Design the closure for the blind end of a worm gear case. It keeps the grease in and also holds the worm's bearing, so it takes the worm's whole thrust in one direction: 3.2 kN rated, 4.5 kN at peak.

Take the worm's axis as datum. The case's end face has a 40 mm bore, in which the bearing's outer ring ends 0.5 mm below the face. A graded shim of 30 × 40 mm fills that gap and sets the preload. The face has four M4 threads, 17 mm to each side and 19 mm above and below the axis.

Side plates stand 22 mm to each side of the axis and end 7 mm beyond the face. The case steps out 25 mm below the axis, and its top is 24 mm above. The joint is on a robot's arm, outdoors. 200 a year.

Thrust arrives on a ring of about 35 mm diameter and leaves through four screws just outside it, so the cap works as a plate in bending. At the 4.5 kN peak, half the load acts 8 mm inside the screws' line: 2,250 × 8 = 18 Nm. Across 43.4 mm of 5 mm plate that is about 100 MPa. In 7075-T6 this leaves a factor of about five. Each M4 screw takes 1.1 kN.

The cap is a flat rectangle, 43.4 × 48 × 5 mm. It stays 0.3 mm clear of each side plate, ends level with the case's top, and stops 1 mm short of the step. Its screw holes let it shift by 0.25 mm: at the full 44 mm between those plates it would then stand proud of the case and keep a side plate from seating. Its inner face is plain, because the shim, not a machined spigot, sets the preload. It has no opening over the bore, so it keeps the grease in.

It is milled from plate with four 4.5 mm clearance holes and 1 mm corners, then anodised.

CAD program (build123d, mm):

```python
"""Worm cap. The origin lies on the worm wheel's axis: the worm's axis runs along x at z = 54, and the case's end face is at x = -40, facing -x."""

from collections import namedtuple
from build123d import *

CLEARANCE = {2: 2.4, 2.9: 3.4, 3: 3.4, 4: 4.5, 5: 5.5, 6: 6.6, 8: 9, 10: 11}
SUNK_HEAD = 2.24  # ISO 10642 head, in thread diameters
WAYS = {"+X": Rot(0, 90, 0), "-X": Rot(0, -90, 0), "+Y": Rot(-90, 0, 0), "-Y": Rot(90, 0, 0), "+Z": Rot(0, 0, 0), "-Z": Rot(180, 0, 0)}
HERE = Location()
CUT = Mode.SUBTRACT
Screws = namedtuple("Screws", "kind m length grip places")


def at(x, y, z, way="+Z"):
    return Pos(x, y, z) * WAYS[way]


def grid(us, vs):
    return [(u, v) for u in us for v in vs]


WORM_MODULE = 3
WHEEL_TEETH = 25
WORM_D = 33
WHEEL_R = WORM_MODULE * WHEEL_TEETH / 2
WORM_Z = WHEEL_R + WORM_D / 2
CASE_X = 40
CASE_Y = 22
CASE_TOP = 78
CAP_PLAY = 0.3  # to each side plate, as the screw holes let the cap shift by 0.25
END_PLATE_HOLES = grid((-17, 17), (WORM_Z - 19, WORM_Z + 19))
WORM_CAP_SCREWS = Screws("Button", 4, 12, 5, [at(-CASE_X, y, z, "-X") for y, z in END_PLATE_HOLES])


def outline(*corners):
    """A polygon; a corner's third number is its radius."""
    points = [c[:2] for c in corners]
    clockwise = sum(a[0] * b[1] - b[0] * a[1] for a, b in zip(points, points[1:] + points[:1])) < 0
    with BuildSketch(mode=Mode.PRIVATE) as sketch:
        Polygon(*(points[::-1] if clockwise else points), align=None)
        for u, v, radius in (c for c in corners if len(c) > 2 and c[2]):
            fillet(sketch.vertices().sort_by_distance((u, v, 0))[0], radius)
    return sketch.sketch


def rect(u0, v0, u1, v1, radius=0):
    return outline((u0, v0, radius), (u1, v0, radius), (u1, v1, radius), (u0, v1, radius))


def along_x(sketch, x0, x1, mode=Mode.ADD):
    """Extrudes a sketch drawn in (y, z)."""
    extrude(Plane.YZ.offset(x0) * sketch, amount=x1 - x0, dir=(1, 0, 0), mode=mode)


def turned(*corners, places=(HERE,), mode=Mode.ADD):
    """Revolves a half section (radius, z) about the z axis of each place; a corner's third number is its chamfer."""
    spots, points = [Vector(c[0], 0, c[1]) for c in corners], []
    for k, corner in enumerate(corners):
        beside = (spots[k - 1], spots[(k + 1) % len(spots)])
        points += [spots[k] + (other - spots[k]).normalized() * corner[2] for other in beside] if len(corner) > 2 else [spots[k]]
    solid = Solid.revolve(Face(Wire.make_polygon(points)), 360, Axis.Z)
    add([solid.moved(place) for place in places], mode=mode)


def drilled(screws, below=0.5):
    """The clearance holes of a set of screws, and countersinks for heads that lie up to so far below the face."""
    r, top, head = CLEARANCE[screws.m] / 2, screws.grip, SUNK_HEAD * screws.m / 2
    mouth = [(r, top - head + r), (head + below, top + below), (0, top + below)] if screws.kind == "Sunk" else [(r, top), (0, top)]
    turned((0, 0), (r, 0), *mouth, places=screws.places, mode=CUT)


def end_cap_section():
    return rect(CAP_PLAY - CASE_Y, 2 * WORM_Z - CASE_TOP, CASE_Y - CAP_PLAY, CASE_TOP, 1)


with BuildPart() as cap:
    along_x(end_cap_section(), -CASE_X - WORM_CAP_SCREWS.grip, -CASE_X)
    drilled(WORM_CAP_SCREWS)

result = cap.part
```
